- The pivot pins of a scissor lift must stay still in the outer arms and turn only in the inner arms' bushes. This part locks a pin to its outer arm and stops it from sliding inward.
- Datum: the pin's axis, on the arm's outer face.
- Pin: 42CrMo4 steel, 30 mm in diameter, its shoulder about level with that face. A spigot, 20 mm in diameter and 6 mm long, with a 1 mm chamfer round its end, stands out of it. Some spigots have a grease nipple in the end, which must stay within reach.
- Arm: an M8 thread 37 mm from the axis. The nearest edge of the arm is 30 mm from the axis.
- Load: the hardest-worked pin carries an estimated 33.5 kN. With friction of 0.15 in its bushes, the torque is 33.5 x 0.15 x 15 = 75 N m.
- Indoors, dry. Six on each table, 3000 a year.

A flat plate with two holes does this, laser-cut from 6 mm S235. The thickness equals the spigot's length, so the spigot ends flush and the grease nipple stays open to the gun. I weld the plate to the spigot, which makes pin and keeper one piece that a single bolt holds. The pin's steel cracks if it is welded cold, so its end is heated to about 250 °C first and cools slowly.

In a plain hole, the flush end would leave the weld only the spigot's 1 mm chamfer. There 75 N m would shear it with 75000 / (10 x π x 20 x 1) = 119 N/mm², back and forth on every lift, and if it breaks, nothing stops the pin from sliding inward. So the hole has a 3 mm x 45° bevel on its outer side, countersunk after the laser cutting and filled with weld, which brings the shear down to 40 N/mm². The hole is cut to 20.4 mm. At 20 mm, the spigot's own size, and with 0.2 mm of tolerance on each, many pairs wouldn't go together.

Round the pin the outline has a 23 mm radius. That overlaps the 30 mm bore by 8 mm all round, so the pin can't slip through, and it stays inside the arm's edge. From there the sides taper to a 12 mm radius round the bolt.

The bolt's hole is 9 mm, 37 mm from the axis. There 75 N m becomes 75 / 0.037 = 2.0 kN, which presses on the hole with 2000 / (8 x 6) = 42 N/mm². Beside the spigot, bending adds up to about 40 N/mm². Mild steel carries both easily.

The part in FreeCAD (millimetres):

```python
"""Pin keeper."""

import math
import FreeCAD as App
import Part
from FreeCAD import Vector

CLEAR = {3: 3.4, 4: 4.5, 5: 5.5, 6: 6.6, 8: 9, 10: 11, 12: 12.2}  # screw holes; M12 is a close fit
PIN_SPIGOT, SPIGOT_PLAY, WELD_BEVEL = 20, 0.4, 3  # the bevel, on the outer side, is filled with weld
KEEPER_T, KEEPER_R, KEEPER_TAIL, KEEPER_REACH = 6, 23, 12, 37


def tangent(centre, radius, point, hand):
    """Where a line from the point touches the circle; hand 1 lies anticlockwise of the point."""
    a = math.atan2(point.y - centre.y, point.x - centre.x) + hand * math.acos(radius / centre.distanceToPoint(point))
    return centre + Vector(radius * math.cos(a), radius * math.sin(a), 0)


def pear(radius, tail, reach):
    """The outline round a large circle on the origin and a small one on +x."""
    apex = Vector(reach * radius / (radius - tail), 0, 0)
    origin = Vector(0, 0, 0)
    end = Vector(reach, 0, 0)
    big_top, big_bottom = tangent(origin, radius, apex, 1), tangent(origin, radius, apex, -1)
    small_top, small_bottom = tangent(end, tail, apex, 1), tangent(end, tail, apex, -1)
    big = Part.Arc(big_top, Vector(-radius, 0, 0), big_bottom)
    small = Part.Arc(small_bottom, Vector(reach + tail, 0, 0), small_top)
    outline = Part.Wire([
        big.toShape(),
        Part.LineSegment(big_bottom, small_bottom).toShape(),
        small.toShape(),
        Part.LineSegment(small_top, big_top).toShape(),
    ])
    return Part.Face(outline)


radius = KEEPER_R
tail = KEEPER_TAIL
reach = KEEPER_REACH
thickness = KEEPER_T
hole_r = (PIN_SPIGOT + SPIGOT_PLAY) / 2

part = pear(radius, tail, reach).extrude(Vector(0, 0, thickness))
part = part.cut(Part.makeCylinder(hole_r, thickness + 2, Vector(0, 0, -1)))
part = part.cut(Part.makeCone(hole_r, hole_r + WELD_BEVEL + 1, WELD_BEVEL + 1, Vector(0, 0, thickness - WELD_BEVEL)))
part = part.cut(Part.makeCylinder(CLEAR[8] / 2, thickness + 2, Vector(reach, 0, -1)))

result = part
Part.show(result)
```
